Inside a robot's spring balancer, two nested coil springs push on one disc, which pulls a rod through a lock nut. Design the disc.

The rod's stem is 45.96 mm in diameter behind a 49 mm shoulder, whose edge has a 0.9 mm chamfer. The nut, 62 mm across, bears 24 mm behind that shoulder. The outer spring is 194 mm inside and 244 mm outside and pushes with up to 15.0 kN. The inner one is 137 and 173 mm and pushes with 6.4 kN. Both must stay central without touching each other.

The disc moves in a 256 mm bore and must not rub on it. For service, two M12 screws on a 150 mm circle press on its back with 12 kN together. It is greased and enclosed. 300 a year.

A plain round part with steps is quickest from a sawn slice of C45, turned in two chuckings and blackened.

The rim is 250 mm across, wide enough for the whole outer coil, with 3 mm to the bore all round. Each spring sits on its own shoulder and is centred from inside: a 191 mm step in the outer one and a 134 mm step in the inner, each with 1.5 mm of play. The steps are 8 mm high, so the disc grows from 24 mm at the rim to 40 mm near the stem.

That is also where it bends most. Taken as radial strips held at the nut's edge, the springs give about 1.5 kN m over 195 mm of circumference, or some 28 MPa at 40 mm.

The bore is 46 mm for the 24 mm between shoulder and nut, then 54 mm to clear the stem's shoulder. The back stays flat, so the service screws can press anywhere on their circle.

The nut clamps the disc against the stem's shoulder, which needs a wider face than its 0.9 mm chamfer leaves. The bore's 0.5 mm chamfer, which clears the radius in the stem's corner, opens it to 47 mm, and the shoulder would be flat only up to 47.2 mm: a ring 0.1 mm wide, which yields at some 5 kN, less than the nut gives when tightened. Before the two are made, the shoulder's chamfer must come down to 0.2 mm, and the stem's designer is asked for that. The ring is then 0.8 mm wide and yields at some 40 kN, so the nut can be tightened beyond the 21.4 kN with which the springs push the disc off the shoulder.

The part in build123d (millimetres):

```python
"""Piston. z runs along the rod, from the nut toward the springs. The stem's shoulder is at z = -195, and the nut bears at z = -219."""

import math
from typing import NamedTuple
from build123d import *

LEAD = 0.5  # lead-in chamfer of turned pieces and seats


def spin(plane, profile, mode=Mode.ADD):
    """A profile of (radius, height) revolved about the plane's normal."""
    profile = [p for p, before in zip(profile, [profile[-1], *profile]) if math.dist(p, before) > 1e-6]
    with BuildSketch(Plane(plane.origin, x_dir=plane.x_dir, z_dir=-plane.y_dir)) as section:
        Polygon(*profile, align=None)
    revolve(section.sketch, Axis(plane.origin, plane.z_dir), mode=mode)


def rod(plane, d, z0, z1, bore=0, mode=Mode.ADD):
    spin(plane, [(bore / 2, z0), (d / 2, z0), (d / 2, z1), (bore / 2, z1)], mode)


def steps(start, *runs, inside=False, lead=LEAD):
    """(radius, height) along a row of diameters, each (d, where it ends), with a lead-in on every outer corner."""
    way, points = -1 if inside else 1, []
    for k, (d, end) in enumerate(runs):
        free = [not 0 <= j < len(runs) or way * (d - runs[j][0]) > 2 * lead for j in (k - 1, k + 1)]
        points += [(d / 2 - way * lead, start), (d / 2, start + lead)] if free[0] else [(d / 2, start)]
        points += [(d / 2, end - lead), (d / 2 - way * lead, end)] if free[1] else [(d / 2, end)]
        start = end
    return points


def bores(start, *runs, lead=LEAD):
    return steps(start, *runs, inside=True, lead=lead)


class Turned(NamedTuple):
    """A piece of revolution about z. Grooves are (floor diameter, seat diameter, from, to)."""
    outside: list
    inside: list = []
    grooves: list = []

    def add(self, plane=Plane.XY):
        spin(plane, self.outside + (self.inside[::-1] or [(0, self.outside[-1][1]), (0, self.outside[0][1])]))
        for floor, seat, z0, z1 in self.grooves:
            mouth = seat + math.copysign(1, seat - floor)
            rod(plane, max(floor, mouth), z0, z1, min(floor, mouth), Mode.SUBTRACT)


def machine(*features):
    for feature in features:
        feature.cut()


def turned(shape, *features):
    with BuildPart() as part:
        shape.add()
        machine(*features)
    return part.part


PISTON_BACK, PISTON_FACE, PISTON_SEAT = -219, -195, 46
PISTON_STEP = 8  # each spring is centred on a step
PISTON = Turned(steps(PISTON_BACK, (250, PISTON_FACE), (191, PISTON_FACE + PISTON_STEP), (134, PISTON_FACE + 2 * PISTON_STEP)), bores(PISTON_BACK, (PISTON_SEAT, PISTON_FACE), (54, PISTON_FACE + 2 * PISTON_STEP)))

result = turned(PISTON)
```
